Ten motor cables rise through the centre of a robot's turning base in a bundle 63 mm across, and twist as the column above turns ±180°. We need the fixed tube that guides them.

Take the base's machined iron top as z = 0. It has a bore of 110 mm, 12 deep, on the turning axis. A lip seal for a 110 mm shaft is fixed in the column and runs round the tube between z = 82 and 94. It keeps dust and coolant from above off a greased ring gear, so the running surface must last. Stay within 100 mm of the axis, because a pinion turns beyond that. The cables must not meet a sharp edge at either end. There is no load beyond seal friction and cable drag. We build 150 a year.

The seal decides this part: it needs a round, hard surface of 110 mm that doesn't rust. I turn it from aluminium tube and have it hard anodised. Steel would need plating for the same duty and weigh three times as much.

The bore is 92 mm, which leaves the 63 mm bundle room to twist and a wall of 9 mm. Both ends of the bore have a 3 mm chamfer for the cables. The tube rises to z = 110, 16 mm past the seal. The column is lowered over it with the seal already in place, lip first. A plain 0.8 mm chamfer outside would leave the end 108.4 mm across, too near the lip's own size, and could cut the lip or fold it back. So that end has a smooth cone, from 104 mm across at z = 110 to the full 110 mm at z = 103, and I polish its edges before anodising. This still leaves 9 mm of full tube above the seal, and 3 mm of flat between the cone and the bore's chamfer.

Below the base's top a spigot of 109.9 mm, 10 long, centres it in the 110 bore. A flange 150 across and 10 thick takes four M8 screws on a 130 mm circle. Their 13 mm heads then clear both the tube and the rim by 3.5 mm.

The part in CadQuery (millimetres):

```python
"""Cable guide."""

import cadquery as cq

CLEARANCE = {4: 4.5, 6: 6.6, 8: 9, 10: 11, 12: 13.5, 16: 17.5}

GUIDE_BOLT_SIZE = 8
GUIDE_BOLT_GRIP = 10
GUIDE_BOLT_PCD = 130
GUIDE_D = 110
SEAL_LEAD = (3, 7)  # the cone that leads the tube into the seal from the side of its lip: height, length; its edges are polished

SPIGOT_R = (GUIDE_D - 0.1) / 2
FLANGE_R = 150 / 2
BORE_R = 46
BOTTOM, TOP = -10, 110
EDGE = 0.8  # chamfer on the outside corners
BORE_EDGE = 3  # chamfer at both ends of the bore

GUIDE_PROFILE = [
    (BORE_R + BORE_EDGE, BOTTOM),
    (SPIGOT_R - EDGE, BOTTOM),
    (SPIGOT_R, BOTTOM + EDGE),
    (SPIGOT_R, 0),
    (FLANGE_R - EDGE, 0),
    (FLANGE_R, EDGE),
    (FLANGE_R, GUIDE_BOLT_GRIP - EDGE),
    (FLANGE_R - EDGE, GUIDE_BOLT_GRIP),
    (GUIDE_D / 2, GUIDE_BOLT_GRIP),
    (GUIDE_D / 2, TOP - SEAL_LEAD[1]),
    (GUIDE_D / 2 - SEAL_LEAD[0], TOP),
    (BORE_R + BORE_EDGE, TOP),
    (BORE_R, TOP - BORE_EDGE),
    (BORE_R, BOTTOM + BORE_EDGE),
]

guide = cq.Workplane("XZ").polyline(GUIDE_PROFILE).close().revolve(360, (0, 0, 0), (0, 1, 0))

bolt_holes = (
    cq.Workplane("XY")
    .polarArray(GUIDE_BOLT_PCD / 2, 45, 360, 4)
    .circle(CLEARANCE[GUIDE_BOLT_SIZE] / 2)
    .extrude(GUIDE_BOLT_GRIP)
)

result = guide.cut(bolt_holes)
```
